A floor robot trails a squeegee that must rock with the floor and swing in turns. This block joins the two motions. Heights are from the floor; lengths are from the upright swing axis, in mm.

- It rocks on a lengthwise 12 mm pin at height 199, between two ribs whose faces lie 28 ahead and 46 behind. Allow 0.5 end play at each end, besides bush flanges 1 thick. Bushes are 14 outside.
- Rocking stops at ±2.5°: a 6 mm pin on the block's rear end, at height 177, works in a notch in the rib.
- Below, a yoke swings on a 12 mm shoulder screw with an M10 end. The bearing surface is at 145.
- A 6 mm pin in the yoke, 30 behind the axis and standing 4 above that surface, must limit the swing to ±15°.
- The squeegee drags back with up to 80 N at floor level.
- Wet; 200 a year.

Two axes cross in this piece, one lengthwise and one upright, and each needs its own depth of metal. I mill it from aluminium bar in three set-ups.

The ribs stand 74 mm apart. Less two flanges and the end play, the block is 71 mm long. It is 30 mm wide, which leaves 8 mm beside the 14 mm bore for the rocking pin's bushes.

Drag of 80 N at floor level bends the swing screw with 80 x 145 = 11.6 N m. So its 12 mm shoulder stands 20 mm deep in the block. About the middle of that depth the drag's lever is 155 mm and its moment 12.4 N m, so the peak pressure is 80/(12 x 20) + 6 x 12,400/(12 x 20²) = 16 MPa. The M10 thread above then only holds it in.

That thread's drilling ends 42.5 mm up, and the cross bore begins at 47 mm. With 9 mm above the bore the block becomes 70 mm tall.

A curved slot underneath, 6.4 mm wide and 5 mm deep, takes the yoke's pin and ends the swing. A 6 mm hole in the rear end holds the rocking stop.

The model, in build123d:

```python
"""Swing block. Rocks on a lengthwise pin, so that the blades follow the floor from side to side. The yoke's king pin stands deep in it, and the slot ends its swing. z = 0 is its underside, 145 above the floor; x runs rearward from the swing axis."""

from build123d import *

LEFT, RIGHT = SIDES = (-1, 1)
REAR = (1, 0, 0)
PITCH = {3: 0.5, 4: 0.7, 5: 0.8, 6: 1, 8: 1.25, 10: 1.5}
AXLE_X = 475
ARM_L = 89
PIVOT_X = AXLE_X + ARM_L
RIB_GAP = 74
BIG_PIN = 12
BUSH_FLANGE = 1
DOWEL_D = 6
DOWEL_L = 12
SWING_X, SWING, SWING_STOP_R = 555, 15, 30
SIDE_PLAY = 0.5  # at each end of the block: the gap between the welded ribs scatters in width
BLOCK_X, BLOCK_W, BLOCK_H, KING_PIN_DEPTH, KING_PIN_TAP = [PIVOT_X + s * (RIB_GAP / 2 - BUSH_FLANGE - SIDE_PLAY) for s in SIDES], 30, 70, 20, 18
ROLL_Z = 199
ROLL_STOP_R = 22
STOP_PIN_OUT = 5
YOKE_Z = (76, 144)


def seat(point, way, x=None):
    """A place whose z points along way."""
    return Location(Plane(origin=point, x_dir=x, z_dir=way))


def outline(points, r=0):
    """A polygon; a third number in a point, or else r, rounds that corner."""
    with BuildSketch() as sketch:
        with BuildLine():
            Polyline([p[:2] for p in points], close=True)
        make_face()
        for p in points:
            if radius := p[2] if len(p) > 2 else r:
                fillet(sketch.vertices().sort_by_distance((p[0], p[1], 0))[0], radius)
    return sketch.sketch


def rectangle(us, vs, r=0):
    return outline([(us[0], vs[0]), (us[1], vs[0]), (us[1], vs[1]), (us[0], vs[1])], r)


def about(half, middle=0):
    return middle - half, middle + half


def along_z(sketch, zs, mode=Mode.ADD):
    """Extrudes a sketch in (x, y)."""
    extrude(Plane.XY.offset(zs[0]) * sketch, zs[1] - zs[0], dir=(0, 0, 1), mode=mode)


def boss(places, d, zs, mode=Mode.ADD):
    with Locations(*[p * Pos(0, 0, (zs[0] + zs[1]) / 2) for p in places]):
        Cylinder(d / 2, abs(zs[1] - zs[0]), mode=mode)


def rod(d, zs, mode=Mode.ADD):
    boss([Pos()], d, zs, mode)


def holes(places, d, depth=20):
    with Locations(*places):
        Hole(d / 2, depth)


def tap_drill(m):
    return round(m - PITCH[m] + 0.01, 1)


def tapped(places, m, depth):
    """Blind threads, drilled three pitches deeper."""
    boss(places, m, (-depth, 1), Mode.SUBTRACT)
    boss(places, tap_drill(m), (-depth - 3 * PITCH[m], 0), Mode.SUBTRACT)


YOKE_PIN_DEPTH = DOWEL_L - STOP_PIN_OUT
BLOCK_Z = YOKE_Z[1] + BUSH_FLANGE
BLOCK_ENDS = [x - SWING_X for x in BLOCK_X]
BLOCK_PLAN, ROLL_PIN, ROLL_STOP = (BLOCK_ENDS, about(BLOCK_W / 2), 2), *(seat((BLOCK_ENDS[1], 0, z - BLOCK_Z), REAR) for z in (ROLL_Z, ROLL_Z - ROLL_STOP_R))


def arc_slot(r, half_angle, width):
    with BuildSketch() as slot:
        SlotArc(Edge.make_circle(r, start_angle=-half_angle, end_angle=half_angle), width)
    return slot.sketch


with BuildPart() as part:
    along_z(rectangle(*BLOCK_PLAN), (0, BLOCK_H))
    rod(BIG_PIN, (0, KING_PIN_DEPTH), Mode.SUBTRACT)
    tapped([Pos(0, 0, KING_PIN_DEPTH) * Rot(180, 0, 0)], 10, KING_PIN_TAP)
    along_z(arc_slot(SWING_STOP_R, SWING, DOWEL_D + 0.4), (0, STOP_PIN_OUT), Mode.SUBTRACT)
    holes([ROLL_PIN], BIG_PIN + 2, BLOCK_X[1] - BLOCK_X[0])
    holes([ROLL_STOP], DOWEL_D, YOKE_PIN_DEPTH)

result = part.part
```
